When a rover's axle rolls, two rubber buffers on its centre post swing up against the underside of a 20 mm slot-profile rail, and a part is needed on that underside to end the roll at 21° either way, before a wheel reaches the body. The rail's underside is 35 mm below the roll axis and takes M4 T-nuts in its 6 mm slot; the buffers are 8 mm in diameter, centred 17 mm to each side and 52 mm below the axis at rest, and overlap the rail's inner edge by 7 mm. Each contact may bring 430 N, outdoors in sand. Four are needed a year.

The thickness does the work here. A buffer's centre is √(17² + 52²) = 54.7 mm from the roll axis. At 21° it lies 42.5 mm below the axis, so its top is 38.5 mm down, and 3.5 mm must fill the space to the rail. Stock plate of 3.42 mm stops the roll at 21.1°; the bare rail would allow 26.4°.

At the stop the buffers land about 35 mm from the middle. The pad is 90 mm long, so each lands 10 mm inside its end. It is 19 mm wide, just inside the rail's edges.

Two M4 screws at ±15 mm go into the T-nuts, and their countersunk heads stay out of the buffers' way. The load only squeezes the pad against the rail, so 6061 aluminium is ample. It is cut by laser, then drilled and countersunk.

CAD program (build123d, mm):

```python
"""Stop pad; y runs along the rail, z = 0 is the face that the buffers meet, and the top face lies against the rail's underside."""

from collections import namedtuple
from build123d import *

CLEAR = {2.5: 2.7, 3: 3.4, 4: 4.5, 5: 5.5}
SINK = 2.24  # ISO 10642 head, in diameters
RAIL = 20
STOP_PAD_L, STOP_PAD_T, STOP_PAD_SCREW = 90, 3.42, 15
SUNK = (Align.CENTER, Align.CENTER, Align.MAX)
UP = (0, 0, 1)
Bore = namedtuple("Bore", "at along d depth tap tap_depth sink ream", defaults=(0, 0, 0, False))


def countersunk(at, along, size, depth):
    return Bore(at, along, CLEAR[size], depth, sink=SINK * size)


def drill(bores):
    """Cuts the holes in the piece that is being built."""
    for b in bores:
        with Locations(Plane(b.at, z_dir=-Vector(b.along)).location):
            Cylinder(b.d / 2, b.depth, align=SUNK, mode=Mode.SUBTRACT)
            if b.tap:
                Cylinder(b.tap / 2, b.tap_depth, align=SUNK, mode=Mode.SUBTRACT)
            if b.sink:
                Cone(b.d / 2, b.sink / 2, (b.sink - b.d) / 2, align=SUNK, mode=Mode.SUBTRACT)


STOP_PAD_HOLES = [countersunk((0, y, 0), UP, 4, STOP_PAD_T) for y in (-STOP_PAD_SCREW, STOP_PAD_SCREW)]

with BuildPart() as pad:
    with BuildSketch():
        RectangleRounded(RAIL - 1, STOP_PAD_L, 2)
    extrude(amount=STOP_PAD_T)
    drill(STOP_PAD_HOLES)

result = pad.part
```
